The lower body of a vacuum pump joins housing, bearing column, exhaust and controller, and passes a 1.85 kN m rotor crash to four M8 frame screws on a 152 mm circle. Up from its underside, a 96 mm column foot bears at 46 mm, with its 70 mm barrel above it; the drag stator, 126 mm at its spigot, hangs from 114 to 60 mm; the housing seats at 114 mm with eight M6 screws on 168 mm; a 10 mm cover, which the frame screws pass through, closes the bottom; and on faces 84 mm from the axis sit feedthrough, controller and its two brake resistors (0°, port at 26 mm), exhaust stub (180°, port at 70 mm) and water block (55°), with G1/8 nitrogen on a spot face 88 mm out at 270°, 24 mm up. Water in a 6 mm tube cools it, bakeout reaches 120 °C, and the pump's other parts, for 1,200 a year, take 12.5 of its 20 kg.

This part ties the pump together, seals it, cools it and carries a crash to the frame. Its 1.65 litres of metal weigh 4.5 kg in aluminium but 13 kg in stainless, which with the other 12.5 kg would pass 20 kg. So it is 6061-T6, turned, then milled, drilled and tapped.

A 10 mm deck carries the column and divides a 100 mm cavity, 46 mm high, from the 126 mm exhaust plenum above. Flats 84 mm from the axis give the ports plane sealing faces. Each O-ring groove is 2.3 mm deep and squeezes a 3 mm cord by 23 percent.

In a crash each frame screw sees 1,850/(4 × 0.076) = 6.1 kN, so the M8 threads run 18 mm deep in the soft metal. The water tube lies in a channel 6.8 mm wide and 6.4 mm deep in the underside. The channel runs outside the cover's seal, which keeps the tube out of the vacuum.

The model, in CadQuery:

```python
"""Base."""

from math import asin, atan2, cos, hypot, radians, sin, tan
import cadquery as cq

BODY_D = 180
PITCH = {2: 0.4, 2.5: 0.45, 3: 0.5, 4: 0.7, 5: 0.8, 6: 1, 8: 1.25, 12: 1.75, 20: 1}
TAP = {2: 5, 2.5: 6, 3: 8, 4: 11, 5: 10, 6: 12, 8: 18}  # depth of blind threads
G18 = (9.73, 0.907)
CORD, GLAND_W, GLAND_H = 3, 4, 2.3  # O-rings, squeezed 23%
HOUSING_SEAL, COVER_SEAL, PORT_SEAL = 150, 105, 28
COVER_T = 10
COVER_BOLTS = (150, 6, 25)
BASE_H, CAVITY_D, CAVITY_H, DECK_T, PLENUM_D, FLAT = 114, 100, 46, 10, 126, 84
HOUSING_BOLTS = (168, 8, 22.5)
ANCHOR_BOLTS = [(152, 2, 100), (152, 2, 160)]  # four M8 from the machine's frame take the 1.85 kN m of a rotor crash
PORT_D = 24
PORT_BOLTS = (48, 4, 45)
EXHAUST_Z = 80
FEED_Z = 36
PURGE_Z = 34
PURGE_SEAT = 88
PURGE_SPOT = 20
PURGE_BORE = 5
PIPE_TAP = 8.5
PORT_L = FLAT - CAVITY_D / 2 + 2
DRAG_BOLTS = (134, 6, 30)
COLUMN_D = 70
COLUMN_BOLTS = (86, 4, 22.5)
WATER_TURN = 55
LOOP_D = 6
LOOP_R = 65
BEND_R = 15
WATER_Y = 12
SOCKET = 6
BLOCK_H = 28
BLOCK_DROP = 10
BLOCK_SCREW_Y = 12
BED_W = 6.8
BED_H = 6.4
WATER_Z, BLOCK_SEAT = COVER_T + BED_H - LOOP_D / 2, BLOCK_H - BLOCK_DROP + 1
PLATE_SCREWS = [(-27, 82), (-20, 106), (27, 82), (20, 106)]
BRAKE_Y = 9
BRAKE_Z = 78
BRAKE_HOLE = 4


def case_face(turn, z):
    """Workplane on a flat of the base, turned about the main axis, at a height above the cover's underside."""
    a = radians(turn)
    return cq.Workplane(cq.Plane((FLAT * cos(a), FLAT * sin(a), z - COVER_T), (-sin(a), cos(a), 0), (cos(a), sin(a), 0)))


def circle_of(face, bolts, under=False):
    d, count, start = bolts
    return face.polarArray(d / 2, -start if under else start, 360, count)


def tap_drill(d, pitch):
    return round(d - pitch + 0.01, 1)


def tapped(places, d, depth=None, pitch=None):
    """Blind threads, drilled three pitches deeper."""
    depth, pitch = depth or TAP[d], pitch or PITCH[d]
    drill_r, drill_depth = tap_drill(d, pitch) / 2, depth + 3 * pitch
    hole = (
        cq.Workplane("XZ")
        .polyline([
            (0, 0), (d / 2, 0), (d / 2, -depth), (drill_r, -depth),
            (drill_r, -drill_depth), (0, -drill_depth - drill_r / tan(radians(70))),
        ])
        .close()
        .revolve(360, (0, 0, 0), (0, 1, 0))
        .val()
    )
    return places.eachpoint(lambda place: hole.moved(place), True)


LOOP_RUN = 2 * LOOP_D  # straight between bends, for the bender's clamp
LOOP_GAP = atan2(LOOP_RUN, LOOP_R + BEND_R) + asin((WATER_Y + BEND_R) / hypot(LOOP_RUN, LOOP_R + BEND_R))


def loop_bed():
    c, s = cos(LOOP_GAP), sin(LOOP_GAP)
    bend_x = (LOOP_R + BEND_R) * c + LOOP_RUN * s
    run_x, run_y = LOOP_R * c + LOOP_RUN * s, LOOP_R * s - LOOP_RUN * c
    return (
        cq.Workplane("XY")
        .moveTo(FLAT + SOCKET, WATER_Y)
        .lineTo(bend_x, WATER_Y)
        .tangentArcPoint((run_x, run_y), relative=False)
        .lineTo(LOOP_R * c, LOOP_R * s)
        .threePointArc((-LOOP_R, 0), (LOOP_R * c, -LOOP_R * s))
        .lineTo(run_x, -run_y)
        .tangentArcPoint((bend_x, -WATER_Y), relative=False)
        .lineTo(FLAT + SOCKET, -WATER_Y)
        .offset2D(BED_W / 2)
        .extrude(BED_H)
        .rotate((0, 0, 0), (0, 0, 1), WATER_TURN)
    )


def base_section():
    deck = CAVITY_H + DECK_T
    return cq.Workplane("XZ").polyline([
        (CAVITY_D / 2, 0),
        (BODY_D / 2 - 0.5, 0), (BODY_D / 2, 0.5),
        (BODY_D / 2, BASE_H - 0.5), (BODY_D / 2 - 0.5, BASE_H),
        (PLENUM_D / 2, BASE_H), (PLENUM_D / 2, deck),
        (COLUMN_D / 2, deck),
        (COLUMN_D / 2, CAVITY_H + 0.5), (COLUMN_D / 2 + 0.5, CAVITY_H),
        (CAVITY_D / 2, CAVITY_H),
    ]).close()


top = cq.Workplane("XY", origin=(0, 0, BASE_H))
bottom = cq.Workplane(cq.Plane((0, 0, 0), (1, 0, 0), (0, 0, -1)))
feed = case_face(0, FEED_Z)
exhaust = case_face(180, EXHAUST_Z)
water = case_face(WATER_TURN, WATER_Z)
case = case_face(0, 0)
purge = cq.Workplane("XZ", origin=(0, -PURGE_SEAT, PURGE_Z - COVER_T))

base = base_section().revolve(360, (0, 0, 0), (0, 1, 0))
for port in (feed, exhaust):
    base = base.cut(port.rect(BODY_D, 2 * BASE_H).extrude(BODY_D))
    base = base.cut(port.circle(PORT_D / 2).extrude(-PORT_L))
base = base.cut(water.rect(BODY_D, 2 * BLOCK_SEAT).extrude(BODY_D))
base = base.cut(purge.circle(PURGE_SPOT / 2).extrude(PURGE_SPOT))
base = base.cut(purge.circle(PURGE_BORE / 2).extrude(-(PURGE_SEAT - CAVITY_D / 2 + 1)))

for face, bore in ((top, HOUSING_SEAL), (bottom, COVER_SEAL), (feed, PORT_SEAL), (exhaust, PORT_SEAL)):
    # O-ring grooves
    base = base.cut(
        face.circle((bore + CORD + GLAND_W) / 2).circle((bore + CORD - GLAND_W) / 2).extrude(-GLAND_H)
    )
base = base.cut(loop_bed())

base = base.cut(tapped(circle_of(top, HOUSING_BOLTS), 6))
base = base.cut(tapped(circle_of(top, DRAG_BOLTS), 3))
base = base.cut(tapped(circle_of(bottom, COVER_BOLTS, under=True), 5))
for bolts in ANCHOR_BOLTS:
    base = base.cut(tapped(circle_of(bottom, bolts, under=True), 8))
base = base.cut(tapped(case.pushPoints([(y, BRAKE_Z + BRAKE_HOLE) for y in (-BRAKE_Y, BRAKE_Y)]), 3))
for port in (feed, exhaust):
    base = base.cut(tapped(circle_of(port, PORT_BOLTS), 4))
base = base.cut(tapped(water.pushPoints([(x, BLOCK_SCREW_Y) for x in (-WATER_Y, WATER_Y)]), 4))
base = base.cut(tapped(case.pushPoints(PLATE_SCREWS), 5))
base = base.cut(tapped(purge, G18[0], PIPE_TAP, G18[1]))  # G1/8
base = base.cut(
    circle_of(cq.Workplane("XY", origin=(0, 0, CAVITY_H)), COLUMN_BOLTS).circle(4 / 2).extrude(DECK_T)
)

result = base
```
